The arm carries a brass slug round a motor shaft at up to 18 turns a second; the shaking makes a sculpture drum on its tree. The slug is 21 mm across, 9 mm thick, 26 g, with an M3 thread in one end, and its centre runs 21 mm from the shaft. A countersunk M3 × 8 is meant for it.

A brass hub, 19 mm across, meets the arm's inner face. It has two M3 threads, 6.3 mm either side of the shaft and square to the arm, for 16 mm screws that should enter it by 4 to 6 mm. The 6 mm shaft stands 7 mm out of the hub and has an M3 thread in its end, for an 8 mm screw.

Nothing may sweep beyond 38 mm from the shaft, as battery cells lie there. If the slug came loose it could hit someone. Outdoors; two a year.

At 18 turns a second the slug pulls outward with 0.026 × 0.021 × 113² = 7 N. That is little for plastic, so the arm is a solid ASA print, laid flat so that the layers run round the slug as closed hoops.

The slug lies in a pocket 21.2 mm wide and 9 mm deep, with 2.9 mm of wall around it. The pull goes into that wall, not into a screw. The gap takes adhesive, and the countersunk screw through the 2.5 mm floor is a second hold. The end has a 13.5 mm radius, so the sweep is 34.5 mm.

The arm is 11.5 mm thick. The 16 mm screws then enter the hub by 4.5 mm. The shaft's end sits in a bore 7 mm deep and bears on its floor; the end screw clamps through the remaining 4.5 mm and keeps the rotor on if the hub's grip fails.

The model, in CadQuery:

```python
"""Weight arm."""

import math
import cadquery as cq

M3_CLEAR = 3.4
LEAD_IN = 0.4
PLATE_T = 6
SHAFT_D = 6
SHAFT_L = 21
HUB_T = 7
HUB_GAP = 1
HUB_HOLE_R = 6.3
THROW = 21
ARM_T = 11.5
ARM_R = 13.5
ARM_HUB_R = 11
WEIGHT_D = 21
WEIGHT_T = 9
GLUE = 0.1
SUNK_HEAD_D = 6.72


def polar(r, angle):
    return r * math.cos(math.radians(angle)), r * math.sin(math.radians(angle))


def bore(d, depth):
    """A hole with a lead-in, which enters at z = 0 and runs upward."""
    r = d / 2
    return (
        cq.Workplane("XZ")
        .polyline([(0, 0), (r + LEAD_IN, 0), (r, LEAD_IN), (r, depth), (0, depth)])
        .close()
        .revolve(360, (0, 0), (0, 1))
    )


# Where the straight flanks touch the two round ends
tangent = math.degrees(math.acos((ARM_HUB_R - ARM_R) / THROW))
hub_x, hub_y = polar(ARM_HUB_R, tangent)
end_x, end_y = polar(ARM_R, tangent)

arm = (
    cq.Workplane("XY")
    .moveTo(hub_x, -hub_y)
    .threePointArc((-ARM_HUB_R, 0), (hub_x, hub_y))
    .lineTo(THROW + end_x, end_y)
    .threePointArc((THROW + ARM_R, 0), (THROW + end_x, -end_y))
    .close()
    .extrude(ARM_T)
    .faces(">Z").edges().chamfer(0.5)
    .faces("<Z").edges().fillet(1.5)
)
arm = arm.cut(bore(WEIGHT_D + 2 * GLUE, WEIGHT_T).translate((THROW, 0, 0)))
arm = (
    arm.faces(">Z").workplane(origin=(THROW, 0, ARM_T))
    .cskHole(M3_CLEAR, SUNK_HEAD_D, 90)
)
# The shaft's end bears on the floor of its bore, and an end screw keeps the rotor on
arm = arm.cut(bore(SHAFT_D + 0.2, SHAFT_L - PLATE_T - HUB_GAP - HUB_T))
arm = (
    arm.faces(">Z").workplane(origin=(0, 0, ARM_T))
    .pushPoints([(0, -HUB_HOLE_R), (0, 0), (0, HUB_HOLE_R)])
    .hole(M3_CLEAR)
)

result = arm
```
